A plastic blade disc has to be joined to the shaft of a mower's motor so that it runs true and can't come off. Heights are from the shaft's lower end, up positive.

- Shaft: 8 mm, with an M4 thread in its end and a flat 3.5 mm from the axis, centred at 9.2 mm.
- Disc: 3 mm thick, upper face at −0.5 mm; centre hole 12.2 mm; three 4.3 mm holes 15 mm from the axis, 120° apart.
- Above: the motor housing begins at 14 mm.
- Around: a fixed collar, 47.6 mm inside, runs from 2.5 to 8.5 mm. Wet clippings should find it hard to get past.
- Speed 3,100 rpm, peak torque 0.34 N m, with blows from stones.
- The disc is replaced now and then; the hub stays on.
- Wet grass. Quantity: 30,000 a year.

Running true at 3,100 rpm means that bore, disc seat and pilot must share one axis, so the hub is turned. Aluminium 6061-T6 cuts fast, takes threads and stands wet grass.

The shaft is held in two ways. An M4 screw through a 3 mm floor draws the hub against the shaft's end, which also fixes its height. A set screw on the flat carries the torque; its 2.5 mm tip gives a lever of 1.25 mm, so it takes 340 / 1.25 = 272 N at peak. The boss is 20 mm across, so the set screw has 6 mm of thread.

The disc centres on a 12 mm pilot and bolts to a flange 6 mm thick with three tapped M4 holes, so it comes off without disturbing the hub. The pilot is 2.5 mm long, shorter than the disc is thick, so the disc is clamped on the flange.

The flange is 44 mm across. It turns inside the fixed collar with nearly 2 mm of gap and overlaps it by 3 mm in height, which makes a simple labyrinth. The boss ends 1 mm below the motor housing.

CAD program (build123d, mm):

```python
"""Blade hub. The shaft's lower end, from which the brief measures heights, lies at z = 15.5."""

from math import cos, radians, sin, tan
from build123d import *

def around(radius, *angles):
    return [(radius * cos(radians(a)), radius * sin(radians(a))) for a in angles]


DRAFT = 1


def turned(profile, at=(0, 0, 0), axis=(0, 0, 1)):
    """A body of revolution from points (r, z)."""
    solid = Solid.revolve(Face(Wire.make_polygon([(r, 0, z) for r, z in profile])), 360, Axis.Z)
    return Plane(at, z_dir=axis).from_local_coords(solid)


def post(x, y, root, tip, d, draft=DRAFT):
    """A drafted boss or core along z that is d across at its tip."""
    return turned([(0, root), (d / 2 + abs(tip - root) * tan(radians(draft)), root), (d / 2, tip), (0, tip)], (x, y, 0))


def pin(x, y, z0, z1, d):
    return post(x, y, z0, z1, d, 0)


HUB_Z = (15, 21, 28.5)
HUB_SCREWS = around(15, 60, 180, 300)
HUB_PILOT = 12
HUB_FLANGE = 44
HUB_BOSS = 20
SPINDLE_D = 8
SET_SCREW_Z = 24.7
SPINDLE_END = 15.5
HUB_HOLE = 4.5

low, flange, top = HUB_Z
with BuildPart() as hub:
    add([pin(0, 0, low - 2.5, low, HUB_PILOT), pin(0, 0, low, flange, HUB_FLANGE), pin(0, 0, flange, top, HUB_BOSS)])
    circles = hub.edges().filter_by(GeomType.CIRCLE)
    chamfer(circles.group_by(Axis.Z)[0] + circles.group_by(Axis.Z)[-1] + circles.group_by(SortBy.RADIUS)[-1], 0.5)
    r = SPINDLE_D / 2
    add(turned([(0, low - 2.5), (HUB_HOLE / 2, low - 2.5), (HUB_HOLE / 2, SPINDLE_END), (r, SPINDLE_END), (r, top - 0.3), (r + 0.3, top), (0, top)]), mode=Mode.SUBTRACT)
    add([pin(x, y, low, flange, 4) for x, y in HUB_SCREWS], mode=Mode.SUBTRACT)
    add(turned([(0, 0), (2, 0), (2, 11), (0, 11)], (0, 0, SET_SCREW_Z), (1, 1, 0)), mode=Mode.SUBTRACT)

result = hub.part
```
